Staples straddle this rail on their way to the driver. Zero is the driver's axis; heights count from the joint with the magazine body, which is 24 mm wide.

The staples are 10 mm wide inside, with 8 mm legs. Their crowns run at height 8, in a glued strip 115 mm long. The first is sheared off at 0.6 mm. Behind the strip runs a sprung pusher 6 mm wide, the front corners of its body bevelled 1.5 mm across and 1.1 mm back. Its body must stop at 3.1 mm, while its finger passes on above height 7.1. The follower's shoulder comes to 154.3 mm, and strips are laid on from that end.

M3 screws enter from below at 17, 75 and 121 mm, 9 mm to each side. There are 2 mm dowels, also 9 mm off the middle, at 40 mm on the left and 108 mm on the right, seen from the tail. The nose's face is 6 mm below the joint. From there to 24 mm back, no finger gap may open over the anvil. Clamp load 820 N. Ten a year.

One edge has to part staples from their glued strip while the rest only guides them, so I mill the rail from 16MnCr5 and case harden the shearing edge, leaving the groove behind it soft.

A rib 9.8 mm wide and 8 mm high carries the staples with 0.1 mm of play on each side. It runs back to 154 mm and narrows at the tail, so a strip goes on easily. A 6.2 mm groove guides the pusher. Its end wall, at 3.1 mm, stops the body and is cut down to 6.9 mm so the finger passes over.

The floor is 2 mm thick. At the front a heel goes 4 mm deeper, level with the nose, and reaches 26.6 mm back, past the 24 mm asked. It spreads the clamp's 820 N at about 2 N/mm². Notches in it clear the front screw heads. One dowel has a round hole and the other a slot, so they cannot fight.

The model, in CadQuery:

```python
"""Core rail."""

import cadquery as cq

STAPLE_LEG = 8
MAG_W = 24
CHANNEL_T = 1.2
LEAD_IN, LEAD_IN_L = 1, 2  # narrows the rib's tail on each side, for the strip
CORE_L, CORE_W, CORE_H, CORE_FLOOR, CORE_EDGE = 154, 9.8, STAPLE_LEG, 2, 0.6  # long enough for a whole strip, 11.9 mm more, and the follower; the strip is laid on its open tail
TRACK_W, TRACK_END, TRACK_R, TRACK_WALL_H = 6.2, 3.1, 1.6, CORE_H - 1.1  # groove for pusher and spring; its end wall stops the pusher
HEEL_L = 26
HEEL_H = 4
QUENCH_R = 0.5  # inside corners of hardened pieces
MAG_SCREW_Y = 9
SHEAR_X = -CHANNEL_T / 2
CLEAR = {3: 3.4, 4: 4.5, 5: 5.5, 6: 6.6, 8: 9, 10: 11}
RECESS = {3: 6.5, 4: 8, 5: 10, 6: 11, 8: 14}

MAG_BOLT_X, CORE_SCREW_X, CORE_DOWELS = -17, (-75, -121), [(-40, MAG_SCREW_Y), (-108, -MAG_SCREW_Y)]
CORE_RIB = [
    (-CORE_L, CORE_W / 2 - LEAD_IN),
    (LEAD_IN_L - CORE_L, CORE_W / 2),
    (SHEAR_X, CORE_W / 2),
    (SHEAR_X, -CORE_W / 2),
    (LEAD_IN_L - CORE_L, -CORE_W / 2),
    (-CORE_L, LEAD_IN - CORE_W / 2),
]
CORE_SLOT_L, CORE_SLOT_W = 3, 2.04  # the front dowel places the rail; the rear one only clocks it, in a slot


def rib_edges(z):
    """Selects the edges along the rib's sides at height z."""
    return cq.selectors.BoxSelector((0.1 - CORE_L, -CORE_W / 2 - 0.1, z - 0.01), (SHEAR_X - 1, CORE_W / 2 + 0.1, z + 0.01))


floor = cq.Workplane("XY", origin=(-CORE_L, 0, -CORE_FLOOR)).box(
    CORE_L + SHEAR_X, MAG_W, CORE_FLOOR, centered=(False, True, False)
)
rib = cq.Workplane("XY").polyline(CORE_RIB).close().extrude(CORE_H)
part = (
    floor.union(rib)
    .edges(rib_edges(0)).fillet(QUENCH_R)
    .edges(rib_edges(CORE_H)).chamfer(CORE_EDGE)
)

heel = cq.Workplane("XY", origin=(SHEAR_X - HEEL_L, 0, -CORE_FLOOR - HEEL_H)).box(
    HEEL_L, MAG_W, HEEL_H, centered=(False, True, False)
)
part = (
    part.union(heel)
    .edges("|Y")
    .edges(cq.selectors.NearestToPointSelector((SHEAR_X - HEEL_L, 0, -CORE_FLOOR)))
    .fillet(QUENCH_R)
)

# for the screws' heads
notch = (
    cq.Workplane("XY", origin=(MAG_BOLT_X, MAG_SCREW_Y - RECESS[3] / 2, -CORE_FLOOR - HEEL_H))
    .box(RECESS[3], MAG_W, HEEL_H, centered=(True, False, False))
    .edges("|Z and <Y").fillet(RECESS[3] / 2 - 0.2)
)
part = part.cut(notch).cut(notch.mirror("XZ"))

groove = (
    cq.Workplane("XY", origin=(-TRACK_END - CORE_L, 0, 0))
    .box(CORE_L, TRACK_W, CORE_H, centered=(False, True, False))
    .edges("|Z and >X").fillet(TRACK_R)
)
wall_top = cq.Workplane("XY", origin=(-TRACK_END - TRACK_W, 0, TRACK_WALL_H)).box(
    TRACK_END + TRACK_W, TRACK_W, CORE_H - TRACK_WALL_H, centered=(False, True, False)
)
part = part.cut(groove).cut(wall_top)

underside = cq.Workplane("XY", origin=(0, 0, -CORE_FLOOR))
screws = (
    underside
    .pushPoints([(x, y) for x in (MAG_BOLT_X, *CORE_SCREW_X) for y in (-MAG_SCREW_Y, MAG_SCREW_Y)])
    .circle(CLEAR[3] / 2)
    .extrude(CORE_FLOOR)
)
dowel = underside.pushPoints(CORE_DOWELS[:1]).circle(2 / 2).extrude(CORE_FLOOR)
slot = (
    underside.pushPoints(CORE_DOWELS[1:])
    .rect(CORE_SLOT_L, CORE_SLOT_W)
    .extrude(CORE_FLOOR)
    .edges("|Z").fillet(1)
)

result = part.cut(screws).cut(dowel).cut(slot)
```
